When a prosthetic finger bends at the knuckle, its outer segment must curl along, driven by one coupling part between two 2 mm unhardened pins (ISO 2338), 29.03 mm apart. One pin stands in the fixed knuckle block, the other in the outer segment, and both sit in slots 3 mm wide. With the finger fully open, the line between the pins passes only 3.5 mm from the centre of the middle joint's 3 mm pivot pin, which crosses the same slot. A knock of 50 N on the fingertip's pad pulls the part with about 475 N. It swings through each grip, greased but open to dust and damp. The hand has four fingers and ten hands are made a year, so forty are needed.

This is a flat bar with two eyes, laser-cut from stainless 304 sheet; the holes are then reamed to 2.03 mm to run on the pins. At 2.5 mm thick it has 0.25 mm of play to each side in the slots.

The eyes have a radius of 2.2 mm. Beside each hole 2 × 1.185 × 2.5 = 5.9 mm² of metal remain, so 475 N make about 80 MPa. That is well inside the yield of annealed 304.

Between the eyes the bar narrows to 2.8 mm, and the middle pivot is the reason. In the open finger its edge passes the pin with 3.5 − 1.4 − 1.5 = 0.6 mm to spare. A bar as wide as the eyes would foul the pin by 0.2 mm. Even so, the neck's 7 mm² are more than the eye has, so the slimming costs no strength. Hollows of 2.2 mm radius lead from eye to bar without a notch.

CAD program (CadQuery, mm):

```python
"""Finger link."""

import math
import cadquery as cq

RUN = 0.03  # a reamed bearing over its bought pin
LINK_PIN_D = 2
DROOP = 14.5  # of the first segments, as drawn
LINK_TIP = (-32.8, -5.2)
LINK_ROOT = (-6, 2.4)  # on the knuckle block, square to the hand
LINK_T, LINK_W, LINK_EYE = 2.5, 2.8, 2.2


def belt(circles):
    """The outline that a belt takes round circles (x, y, r), anticlockwise; a negative r is a hollow."""
    normals = []
    for a, b in zip(circles, circles[1:] + circles[:1]):
        way = math.atan2(b[1] - a[1], b[0] - a[0])
        normals.append(way - math.acos((a[2] - b[2]) / math.dist(a[:2], b[:2])))
    point = lambda c, angle: (c[0] + c[2] * math.cos(angle), c[1] + c[2] * math.sin(angle))
    outline = cq.Workplane("XY").moveTo(*point(circles[0], normals[-1]))
    for k, c in enumerate(circles):
        sweep = (normals[k] - normals[k - 1]) % math.tau - math.tau * (c[2] < 0)
        if k:
            outline = outline.lineTo(*point(c, normals[k - 1]))
        outline = outline.threePointArc(point(c, normals[k - 1] + sweep / 2), point(c, normals[k]))
    return outline.close()


def turn(point, degrees, about=(0, 0)):
    """A plane point turned anticlockwise."""
    c, s, u, v = math.cos(math.radians(degrees)), math.sin(math.radians(degrees)), point[0] - about[0], point[1] - about[1]
    return about[0] + u * c - v * s, about[1] + u * s + v * c


LINK_HOLE_D = LINK_PIN_D + RUN
LINK_ROOT_DRAWN = turn(LINK_ROOT, -DROOP)
LINK_L = math.dist(LINK_ROOT_DRAWN, LINK_TIP)


def link_circles(length, width, eye):
    """Two eyes on a bar."""
    rise = width / 2 + eye
    run = math.sqrt((2 * eye) ** 2 - rise ** 2) + 0.1
    return (0, 0, eye), (run, -rise, -eye), (length - run, -rise, -eye), (length, 0, eye), (length - run, rise, -eye), (run, rise, -eye)


length = LINK_L
width = LINK_W
eye = LINK_EYE
thickness = LINK_T

result = (
    belt(link_circles(length, width, eye))
    .extrude(thickness)
    .faces(">Z")
    .workplane(origin=(0, 0, 0))
    .pushPoints([(0, 0), (length, 0)])
    .hole(LINK_HOLE_D)
)
```
